Inside a robot's wrist a drive turns a corner of 90° at equal speed. The driving gear has 24 straight bevel teeth of module 4 at a 25° pressure angle. Its partner, with its shaft, is to be designed. Distances run along the partner's axis from the point where the two axes cross. Two ball bearings of 25 x 52 x 15 carry it, from 60 to 75 and from 142 to 157. From 157 on, a spur gear with a 22 mm bore and a hub 22 long must be driven and held on its end. Peak torque is 48 N m, reversing, at up to 1360 rpm. Everything runs in grease, and the mesh is set by shims at assembly. 200 a year.

Equal speed fixes 24 teeth and a pitch diameter of 96 mm. The teeth are 17 mm long, a quarter of the 68 mm cone distance; longer ones would get thin at the toe and add little. Gear and shaft are one piece of 16MnCr5, which spares a joint at the highest load. The blank is turned, the teeth are cut with a ball mill and thinned for backlash, and after case-hardening the bearing seats are ground.

A 32 mm collar ends at 60 and stops the first bearing. The 25 mm journal runs to 157. There it drops to 22, and that step is the shoulder for the spur gear. The stub is 21.5 long, half a millimetre less than the hub, so an M8 screw in its end clamps the gear and not the shaft.

A 6 mm key, 18 long, drives it. Its force is 48 / 0.011 = 4.4 kN, or about 145 MPa on the hub's flank.

The model, in FreeCAD:

```python
"""Large mitre."""

import math
import FreeCAD as App
import Part
from FreeCAD import Vector

LEAD = 0.5
SNUG = 0.01
MITRE_BACKLASH = 0.08
MITRE_PRESSURE_ANGLE = 25
THREADS = {8: (1.25, 6.8)}  # ISO metric: pitch, tap drill
MITRE_MODULE, LARGE_MITRE, LARGE_FACE = 4, 24, 17
JOURNAL, STUB, SHOULDER_RING = 25, 22, 32
FAR_SHAFT = (60, 157)  # outer faces of its two bearings
TRAIN_LEVELS = (6, 22)
KEYS = {22: (6, 6, 3.5)}  # DIN 6885: width, height, depth
AXIS = Vector(0, 0, 1)


def polar(radius, angle):
    return radius * math.cos(math.radians(angle)), radius * math.sin(math.radians(angle))


def involute(module, teeth, angle, radius, thinned):
    """Half the angle that a tooth takes up at this radius."""
    pressure = math.radians(angle)
    roll = math.acos(min(1, module * teeth / 2 * math.cos(pressure) / radius))
    return math.degrees((math.pi / 2 - thinned / module) / teeth + math.tan(pressure) - pressure - math.tan(roll) + roll)


def on_back_cone(teeth, height, across=0):
    """A point of a mitre's heel, so high over its pitch circle; across is its angle on the unrolled cone."""
    pitch = MITRE_MODULE * teeth / 2
    return Vector(*polar(pitch + height / math.sqrt(2), across * math.sqrt(2)), pitch - height / math.sqrt(2))


def mitre_flank(teeth):
    """One flank at the heel, from root to tip, beside the tooth that stands on +x (Tredgold)."""
    virtual = teeth * math.sqrt(2)
    heights = [MITRE_MODULE * h for h in (-1.25, 0, 1.1)]
    return [on_back_cone(teeth, h, involute(MITRE_MODULE, virtual, MITRE_PRESSURE_ANGLE, MITRE_MODULE * virtual / 2 + h, MITRE_BACKLASH)) for h in heights]


def toe_scale(teeth):
    return 1 - LARGE_FACE / (MITRE_MODULE * teeth / math.sqrt(2))


def mitre_blank(teeth, stem):
    """The turned mitre gear, from the apex of its cone; stem is the section (radius, z) of its shaft."""
    crown, back, k = on_back_cone(teeth, MITRE_MODULE), MITRE_MODULE * teeth / 2 + 6, toe_scale(teeth)
    heel = [(crown.x, crown.z), (back - 12, back)]
    section = [(k * r, k * z) for r, z in heel[::-1]] + heel + [(SHOULDER_RING / 2, back)] + stem + [(0, k * back)]
    points = [Vector(r, 0, z) for r, z in section]
    blank = Part.Face(Part.makePolygon(points + points[:1])).revolve(Vector(0, 0, 0), AXIS, 360)
    # The seam lies in a tooth space, away from the keyway
    return blank.rotated(Vector(0, 0, 0), AXIS, 180 + 180 / teeth)


def mitre_gap(teeth):
    """The corners of a tooth space at the heel: one flank from tip to root, the other from root to tip."""
    flank = mitre_flank(teeth)
    turn = App.Rotation(AXIS, 360 / teeth)
    return flank[::-1] + [turn.multVec(Vector(p.x, -p.y, p.z)) for p in flank]


def cut_mitre_teeth(blank, teeth):
    def across(scale):
        p = [v * scale for v in mitre_gap(teeth)]
        return Part.Wire([
            Part.Arc(p[0], p[1], p[2]).toShape(),
            Part.LineSegment(p[2], p[3]).toShape(),
            Part.Arc(p[3], p[4], p[5]).toShape(),
            Part.LineSegment(p[5], p[0]).toShape(),
        ])
    gap = Part.makeLoft([across(toe_scale(teeth) - 0.03), across(1.03)], True, True)
    return blank.cut([gap.rotated(Vector(0, 0, 0), AXIS, i * 360 / teeth) for i in range(teeth)])


STUB_KEY = 18  # length


def keyway(shaft, z, length):
    """A closed keyway on the +x side of a shaft."""
    width, _, depth = KEYS[shaft]
    x, r, half = shaft / 2 - depth, width / 2, (length - width) / 2
    a, b = Vector(x, -r, z - half), Vector(x, r, z - half)
    c, d = Vector(x, r, z + half), Vector(x, -r, z + half)
    slot = Part.Wire([
        Part.Arc(a, Vector(x, 0, z - half - r), b).toShape(),
        Part.LineSegment(b, c).toShape(),
        Part.Arc(c, Vector(x, 0, z + half + r), d).toShape(),
        Part.LineSegment(d, a).toShape(),
    ])
    return Part.Face(slot).extrude(Vector(depth + 1, 0, 0))


def tapped(z, size, thread):
    """A blind thread and its core hole, down from z."""
    pitch, core = THREADS[size]
    depth = thread + 2 * pitch
    return [
        Part.makeCylinder(size / 2, thread, Vector(0, 0, z - thread)),
        Part.makeCylinder(core / 2, depth, Vector(0, 0, z - depth)),
    ]


HUB_LENGTH, WASHER = TRAIN_LEVELS[1], 5
SCREW_SIZE, SCREW_LENGTH = 8, 25

shoulder, root = FAR_SHAFT
end = root + HUB_LENGTH - LEAD
ring, journal, stub = SHOULDER_RING / 2, (JOURNAL + SNUG) / 2, (STUB - 0.02) / 2
stem = [
    (ring, shoulder - LEAD), (ring - LEAD, shoulder),
    (journal, shoulder), (journal, root),
    (stub, root), (stub, end - LEAD), (stub - LEAD, end),
    (0, end),
]

gear = cut_mitre_teeth(mitre_blank(LARGE_MITRE, stem), LARGE_MITRE)
gear = gear.cut(keyway(STUB, root + HUB_LENGTH / 2, STUB_KEY))

# Tapped end
thread = math.ceil(SCREW_LENGTH - (WASHER + LEAD) + 1.5 * THREADS[SCREW_SIZE][0])
gear = gear.cut(tapped(end, SCREW_SIZE, thread))

result = gear
Part.show(result)
```
